A magnetic fluid seal between two coaxial robot shafts holds back the atmosphere with eight rings of fluid in a row. Three poles in the middle of its stack must hold two of those rings each, one at either face, which makes 450 poles a year. Each lies between ring magnets of 41.8 x 28 x 3 mm, in a ground Ø42 bore of magnetic steel, and is sealed there by a 39.5 x 1.5 mm O-ring. Inside it turns a magnetic steel sleeve, Ø24, at up to 90°/s; the two must never touch. One end of the stack is at 1e-6 Pa, and the chamber is baked at 80 °C.

The pole has to lead flux from its magnets to the sleeve and crowd it into two narrow places. 17-4PH is magnetic and stainless, so it does this in vacuum without plating.

The hole is Ø24.24, a gap of 0.12 mm. I estimate that the fits can shift the pole by 0.07 mm, which still leaves 0.05 mm. At each face a tip only 0.5 mm wide gathers the flux. Between the tips a groove 1.5 mm deep keeps the two fluid rings apart.

The rim is Ø41.99, so the bore centres the pole. Its O-ring groove is 1.15 mm deep and squeezes the cord by 23%. With a seal on every pole, the joints to the magnets needn't be gas-tight. The groove is 2 mm wide, and a thickness of 5 mm leaves 1.5 mm of steel on both sides of it.

I turn the pole and grind rim and tips. The steel round it bypasses some flux, so the holding pressure must be tested.

The part in build123d (millimetres):

```python
"""Inner middle pole."""

from build123d import *

CORD_GROOVE = 2
CORD_DEPTH = 1.15
UNDERCUT_DEPTH = 0.2
BEARINGS = {"6812": (60, 78, 10), "6004": (20, 42, 12), "6805": (25, 37, 7), "6803": (17, 26, 5)}
INNER_D, INNER_BORE, INNER_B = BEARINGS["6004"]
MID_POLE_T = 5
POLE_GAP = 0.12
POLE_TIP = 0.5
INNER_SLEEVE_D = 24
SEAL_PLAY = 0.01  # of poles in their bore and sleeves on their shaft; with all fits at their limits the tips are 0.07 off centre


def section(*corners):
    """Half section of a turned piece, from corners (radius, z) or (radius, z, chamfer)."""
    points = []
    for k, corner in enumerate(corners):
        here = Vector(corner[:2])
        beside = [Vector(corners[(k + step) % len(corners)][:2]) for step in (-1, 1)]
        points += [here + (other - here).normalized() * corner[2] for other in beside] if corner[2:] else [here]
    return Plane.XZ * Face(Wire.make_polygon(points))


def undercut(r, low, high, depth=UNDERCUT_DEPTH):
    """Corners of a relief groove in a shaft, upward."""
    return (r, low), (r - depth, low), (r - depth, high), (r, high)


def cord_groove(r, z, depth=CORD_DEPTH):
    """Corners of an O-ring's groove round a shaft or rim, upward."""
    return undercut(r, z - CORD_GROOVE / 2, z + CORD_GROOVE / 2, depth)


def pole_rim(bore, t):
    """Corners of a pole's rim, upward. Each pole has its own O-ring, so that no magnet or joint between them has to be gas-tight."""
    rim = (bore - SEAL_PLAY) / 2
    return (rim, 0, 0.3), *cord_groove(rim, t / 2), (rim, t, 0.3)


sleeve = INNER_SLEEVE_D
bore = INNER_BORE

tip = sleeve / 2 + POLE_GAP
with BuildPart() as pole:
    revolve(section((tip, 0), *pole_rim(bore, MID_POLE_T), (tip, MID_POLE_T), (tip, MID_POLE_T - POLE_TIP),
                    (tip + 1.5, MID_POLE_T / 2 + 0.75), (tip + 1.5, MID_POLE_T / 2 - 0.75), (tip, POLE_TIP)))

result = pole.part
```
